- Weights that tune a 15.8 L underwater vehicle to neutral and level, in fresh water or in the sea. The difference is about 0.4 kg; steps should be under 40 g.
- They stack on two pairs of M4 studs, one pair at each end of the vehicle. The studs of a pair are 16 mm apart on a level line 43.5 mm above or below the hull's axis, with 56 mm free for weights.
- The larger stack needs nine.
- Seen along the hull, the weights must stay within 58 mm of the axis and clear moving parts that reach 22 mm from it.
- Two fixed parts lie closer. Beside the lower stack runs an 8 mm pillar, its middle 19.9 mm to one side of the axis and 48 mm below it. Under the upper stack a screw head reaches 30.75 mm above the axis.
- A compass sits less than 100 mm from one stack.
- Dry, but damp after a leak.
- 150 a year.

Nine weights in 56 mm allow at most 6.2 mm each, so the stock is 6 mm flat bar. The compass rules out steel. Aluminium of this size would weigh only 11 g, so brass it is.

A plate of 30 x 24 mm with two 4.5 mm holes weighs (720 - 32) x 6 x 0.0085 = 35 g. Eleven of them make 386 g, which comes within 10 g of the change from fresh water to sea. Its outer corners lie at √(15² + 55.5²) = 57.5 mm from the axis, just inside the limit, and its inner edge at 31.5 mm clears the moving parts, and the screw head by 0.75 mm. The pillar's near side is 15.9 mm out, 0.9 mm from the plate's edge.

The holes lie on the plate's middle line, so it fits either way round and can't be stacked wrongly. Sawing to a stop, drilling in a jig and filing the corners is all it needs. The accuracy that counts is the edges' place from the holes: with 0.25 mm of play round each stud the plate can shift and tilt, which takes a sharp corner out to 57.85 mm, and edges true to 0.2 mm can add another 0.25 mm. That is past the limit, so the four corners, drawn sharp, must be filed off by 1 mm each way; they then stay within 57.9 mm. The edges' error shifts the weight by only about 1 g.

The part in FreeCAD (millimetres):

```python
"""Trim ballast.

X runs aft along the hull and z up. The origin lies on the plate's fore face, midway between the studs, so the hull's axis is 43.5 mm above or below it.
"""

import FreeCAD as App
import Part
from FreeCAD import Vector
import math

BALLAST_T = 6
BALLAST_W = 30
BALLAST_H = 24
BALLAST_PITCH = 16
CLEARANCE = {3: 3.4, 4: 4.5}


def polar(r, angle):
    return r * math.cos(math.radians(angle)), r * math.sin(math.radians(angle))


def circle_of(r, count, start=0):
    return [polar(r, start + 360 * k / count) for k in range(count)]


BALLAST_HOLES = circle_of(BALLAST_PITCH / 2, 2)

ballast = Part.makeBox(BALLAST_T, BALLAST_W, BALLAST_H, Vector(0, -BALLAST_W / 2, -BALLAST_H / 2))
for y, z in BALLAST_HOLES:
    ballast = ballast.cut(Part.makeCylinder(CLEARANCE[4] / 2, BALLAST_T, Vector(0, y, z), Vector(1, 0, 0)))

result = ballast
Part.show(result)
```
